The rotor of a hybrid stepper has four cores, each 11 mm high, stacked from this sheet. The cores work in pairs with a magnet between them.

Requirements, from the rotor's axis:
- 50 teeth, running in a stator bore of 36.16 mm. Bearings and fits can put the rotor up to 0.073 mm off centre.
- Shaft seat 12.47 mm, with a keyway 3 mm wide whose floor lies 5.4 mm from the axis. The cores are bonded on.
- In each pair, the teeth of one core must stand half a pitch, 3.6 degrees, from those of the other. The shaft has a single straight keyway, and there is money for one die only.
- Torque up to 2 N m.
- 1,056,000 sheets a year.

The offset between cores has to come from the sheet itself. The key tab therefore sits a quarter pitch, 1.8 degrees, off the tooth pattern. Turned over, the same sheet has its teeth 1.8 degrees to the other side, and the difference is the 3.6 degrees wanted.

The sheet is 0.5 mm M400-50A from a progressive die, 22 to a core. The finished outside is 36.00 mm, which leaves a gap of 0.08 mm and just clears the 0.073 mm of eccentricity. So the teeth are ground after the cores are on the shaft. The die punches the outside at 36.2 mm to leave stock for that: a core can sit 0.015 mm off centre in its bond, and truing one punched at 36.00 mm would take the outside down to 35.97 mm and widen the gap to 0.095 mm. The tooth gaps are 1.35 mm wide with round ends, and their floors lie 16.9 mm from the axis. They are 1.2 mm deep as punched and 1.1 mm once ground, which leaves teeth of 0.91 mm at the rim.

The bore is 12.5 mm, with 0.03 mm of play for the bond. The tab is 2.97 mm wide and ends 0.1 mm above the keyway's floor, so it clocks the core without lifting it off centre.

The model, in CadQuery:

```python
"""Rotor lamination."""

import cadquery as cq

SHEET = 0.5
TEETH = 50
TOOTH_STEP = 360 / TEETH
ROTOR_D = 36  # as ground on the shaft
GRIND_STOCK = 0.1  # on the punched sheet's radius
ROTOR_GAP_W = 1.35
ROTOR_GAP_DEPTH = 1.1
ROTOR_BORE = 12.5
KEY_W, KEY_FLOOR, KEY_PLAY = 3, 5.4, 0.03


def rotor_gaps():
    """Round-ended tooth gaps, from radius r0 to r1.

    A quarter pitch off the key: a sheet that is turned over stands half a pitch from the others.
    """
    r0, r1 = ROTOR_D / 2 - ROTOR_GAP_DEPTH, ROTOR_D / 2 + ROTOR_GAP_W
    return (
        cq.Workplane("XY")
        .polarArray((r0 + r1) / 2, 90 + TOOTH_STEP * 0.25, 360, TEETH)
        .slot2D(r1 - r0, ROTOR_GAP_W)
        .extrude(SHEET)
    )


def keyed_bore():
    key = (
        cq.Workplane("XY")
        .box(KEY_W - KEY_PLAY, ROTOR_BORE, SHEET, centered=(True, False, False))
        .translate((0, KEY_FLOOR + 0.1, 0))
    )
    return cq.Workplane("XY").circle(ROTOR_BORE / 2).extrude(SHEET).cut(key)


def make_rotor_lamination(stock=0.0):
    """As ground on the shaft, or with stock on its radius, as the die punches it."""
    return (
        cq.Workplane("XY")
        .circle(ROTOR_D / 2 + stock)
        .extrude(SHEET)
        .cut(rotor_gaps())
        .cut(keyed_bore())
    )


result = make_rotor_lamination(GRIND_STOCK)
```
